Job: take torque from the first planet carrier of a robot joint and drive the second planetary stage with it. Peak torque is 4.7 N m, and the three planets should share it evenly.

Measure z from the carrier's rear face. The carrier is 2 mm thick, with a broached 12-tooth spline of module 0.6, 6.6 mm inside and 7.6 mm outside; the joint must be tight. The planets have 24 teeth, module 0.6, 20°, profile shift -0.3, on a 10.8 mm radius, from z 4 to 12. The output flange's face is at z 12.25. In it sits a ball bearing with a 3 mm bore and a 4.3 mm inner ring, to z 15.25, which must stop the part from moving forward. The motor shaft ends 0.3 mm behind z = 0.

Everything runs in grease. Yearly number: 1,000.

The spline and the gear can share one tooth form. Twelve teeth of module 0.6, shifted +0.3 against undercut, are hobbed from end to end in one pass. Over the first 2 mm the blank is turned down to 7.62 mm, and those low teeth press 0.02 mm tight into the carrier. The full 8.76 mm teeth begin ahead of it and form the stop.

Each planet takes 4.7 / (3 x 0.0036) = 435 N at peak. That needs hard flanks over a tough core, so the steel is 16MnCr5, case-hardened, with spline and pilot ground afterwards.

To share the load, the sun must find its own centre. Its pilot is 2.94 mm in the 3 mm bearing, which leaves 0.06 mm of play. A 4.2 mm collar touches only the bearing's inner ring and stops the part endwise. The teeth end at z 12.05, 0.2 mm short of the flange.

CAD program (CadQuery, mm):

```python
"""Second sun."""

from math import acos, cos, degrees, pi, radians, sin, tan
import cadquery as cq

LEAD_IN = 0.3
SMALL_BEARING = (3, 7, 3, 4.3)  # 683 ZZ
MODULE, PRESSURE_ANGLE, SHIFT, BACKLASH = 0.6, 20, 0.3, 0.015  # every tooth is thinned so: with the planet bearings' play, 14 arc minutes at the output
SUN_TEETH = 12
SUN_TIP_D = MODULE * (SUN_TEETH + 2 + 2 * SHIFT)
RING_AT = 36.4
FIRST_FACE, SECOND_FACE = 3, 8
WASHER_T = 0.2
END_PLAY = 0.05
RUNNING_GAP = 0.25
FIRST_PLANET_AT = RING_AT
CARRIER_AT = FIRST_PLANET_AT + FIRST_FACE + RUNNING_GAP
CARRIER_T = 2
SPLINE_D = 7.6
SPLINE_PRESS = 0.02
SUN_FLOAT = 0.06  # in its pilot bearing, so that the second sun centres itself and shares its load among the planets
CAGE_AT = CARRIER_AT + CARRIER_T + RUNNING_GAP
CAGE_T = 1.5
SECOND_PLANET_AT = CAGE_AT + CAGE_T + WASHER_T + END_PLAY
FLANGE_AT = SECOND_PLANET_AT + SECOND_FACE + END_PLAY + WASHER_T


def polar(radius, angle):
    return radius * cos(radians(angle)), radius * sin(radians(angle))


def flank(module, teeth, shift, thinning, root_d, tip_d):
    """(radius, half angle) up one flank of an involute tooth."""
    alpha, pitch_r = radians(PRESSURE_ANGLE), module * teeth / 2
    base_r = pitch_r * cos(alpha)
    at_base = (module * (pi / 2 + 2 * shift * tan(alpha)) - thinning) / (2 * pitch_r) + tan(alpha) - alpha
    start = max(root_d / 2, base_r)
    radii = [start + (tip_d / 2 - start) * f for f in (0, 0.1, 0.3, 0.6, 1)]
    return [(r, degrees(at_base - tan(acos(base_r / r)) + acos(base_r / r))) for r in radii]


def tooth_gaps(module, teeth, shift, thinning, length):
    """What the hob takes from a blank, from z = 0 up."""
    root_d = module * (teeth - 2.5 + 2 * shift)
    over_d = module * (teeth + 2.1 + 2 * shift)
    side, step = flank(module, teeth, shift, thinning, root_d, over_d), 360 / teeth
    foot_r, foot = side[0]
    gaps = cq.Workplane("XY").circle(over_d / 2 + module).moveTo(*polar(root_d / 2, -foot))
    for a in (i * step for i in range(teeth)):
        up = [polar(r, a - half) for r, half in side]
        down = [polar(r, a + half) for r, half in side[::-1]]
        gaps = (
            gaps.lineTo(*up[0])
            .spline(up[1:], includeCurrent=True)
            .threePointArc(polar(over_d / 2, a), down[0])
            .spline(down[1:], includeCurrent=True)
            .lineTo(*polar(root_d / 2, a + foot))
            .threePointArc(polar(root_d / 2, a + step / 2), polar(root_d / 2, a + step - foot))
        )
    return gaps.close().extrude(length)


SECOND_SUN_TEETH_L = FLANGE_AT - WASHER_T - CARRIER_AT
SECOND_SUN_L = FLANGE_AT + SMALL_BEARING[2] - CARRIER_AT
SUN_PILOT_D = SMALL_BEARING[0] - SUN_FLOAT

spline_r = (SPLINE_D + SPLINE_PRESS) / 2
tip_r = SUN_TIP_D / 2
shoulder_r = (SMALL_BEARING[3] - 0.1) / 2
pilot_r = SUN_PILOT_D / 2

blank = (
    cq.Workplane("XZ")
    .polyline([
        (0, 0),
        (spline_r - LEAD_IN, 0),
        (spline_r, LEAD_IN),
        (spline_r, CARRIER_T),
        (tip_r, CARRIER_T),
        (tip_r, SECOND_SUN_TEETH_L - LEAD_IN),
        (tip_r - LEAD_IN, SECOND_SUN_TEETH_L),
        (shoulder_r, SECOND_SUN_TEETH_L),
        (shoulder_r, FLANGE_AT - CARRIER_AT),
        (pilot_r, FLANGE_AT - CARRIER_AT),
        (pilot_r, SECOND_SUN_L - LEAD_IN),
        (pilot_r - LEAD_IN, SECOND_SUN_L),
        (0, SECOND_SUN_L),
    ])
    .close()
    .revolve(360, (0, 0, 0), (0, 1, 0))
)

result = blank.cut(tooth_gaps(MODULE, SUN_TEETH, SHIFT, BACKLASH, SECOND_SUN_TEETH_L))
```
